- Covers the front, top and back of a hydraulic power pack on a drilling machine's arm.
- Datum: front edge of the arm's deck, on its top face; y points back, z up.
- The deck is 719 long, 256 wide and 20 thick.
- The pack stands between y = 212 and 522 and is 309 high. Its 0.37 kW motor needs air.
- Two flat side plates close the ends. They stand 256 apart and run from y = -3 to 722 and from z = -20 to 331.
- A motor's terminal box hangs over the front end, back to y = 57, with its underside at z = 344. The hood must come off without disturbing it. Behind the deck is free space.
- Chips and coolant come from the front; hands touch the edges.
- 40 needed yearly.

Three walls in line call for one strip of sheet with two folds. It is 2 mm DC01, laser-cut and bent, 257 wide between the side plates, which are welded to it before powder coating. No die is needed for 40 a year.

The top lies at 331, with 20 mm of air over the pack and 13 mm under the terminal box. The box overlaps the front by 60 mm, so the hood cannot be lifted straight up. The front wall therefore ends 1 mm above the deck: the hood slides back over it until it is clear, then lifts. The back wall reaches down to -20 and covers the deck's rear edge.

The side plates reach down beside the deck, which is 256 mm wide. If they stood 256 mm apart, the hood would not slide, and the powder coating takes about another 0.2 mm between them. The strip is therefore 257 mm wide and holds the plates 257 mm apart, which leaves about 0.8 mm of play. The plates' designer is asked to place each of them 0.5 mm further out, with what is fastened to it; their shape stays as it is.

Warm air leaves by twenty slots of 80 x 6 mm in the back wall, about 94 cm² in all, on the side away from chips and coolant. The cut edges are brushed to 0.3 mm.

CAD program (build123d, mm):

```python
"""Hood, drawn where it stands in the machine: the front edge of the deck's top face lies at y = -322, z = 2005."""

import math
from build123d import *

CUT = Mode.SUBTRACT
RIGHT = (1, 0, 0)
FRONT = (0, -1, 0)
BRUSHED_EDGE = 0.3  # what the deburring brush takes off the cut edges of a cover
SHEET = 2
HOOD_W, HOOD_Y, HOOD_Z, DECK_TOP = 260, (-325, 400), (1985, 2336), 2005
HOOD_PLAY = 1  # the side plates stand so much further apart than the deck is wide, so that the coated hood slides


def about(width, middle=0):
    return middle - width / 2, middle + width / 2


def inset(span, by):
    return span[0] + by, span[1] - by


def extent(span):
    return span[1] - span[0]


def mid(span):
    return sum(span) / 2


def folded(plane, course, span, thick=SHEET):
    """Folded sheet; the course is its middle line on the plane."""
    with BuildSketch(plane.offset(span[0])) as section:
        with BuildLine():
            FilletPolyline(*course, radius=1.5 * thick)
        trace(line_width=thick)
    extrude(section.sketch, extent(span), dir=plane.z_dir)


def brush(sheet, thick=SHEET):
    """Breaks the cut edges along both faces of a sheet."""
    cut = [face for face in sheet.faces() if math.isclose(min(edge.length for edge in face.edges()), thick, abs_tol=0.001)]
    chamfer([edge for face in cut for edge in face.edges() if edge.length > thick + 0.001], BRUSHED_EDGE)


brushed = True

(front, back), top = inset(HOOD_Y, SHEET / 2), HOOD_Z[1] - SHEET / 2
with BuildPart() as hood:
    folded(Plane.YZ, [(front, DECK_TOP + 1), (front, top), (back, top), (back, HOOD_Z[0])], about(HOOD_W - 2 * SHEET + HOOD_PLAY))
    with BuildSketch(Plane((0, HOOD_Y[1], mid(HOOD_Z)), RIGHT, FRONT)) as slots:
        with GridLocations(100, 16, 2, 10):
            SlotOverall(80, 6)
    extrude(slots.sketch, SHEET, mode=CUT)  # air for the power pack
    if brushed:
        brush(hood)

result = hood.part
```
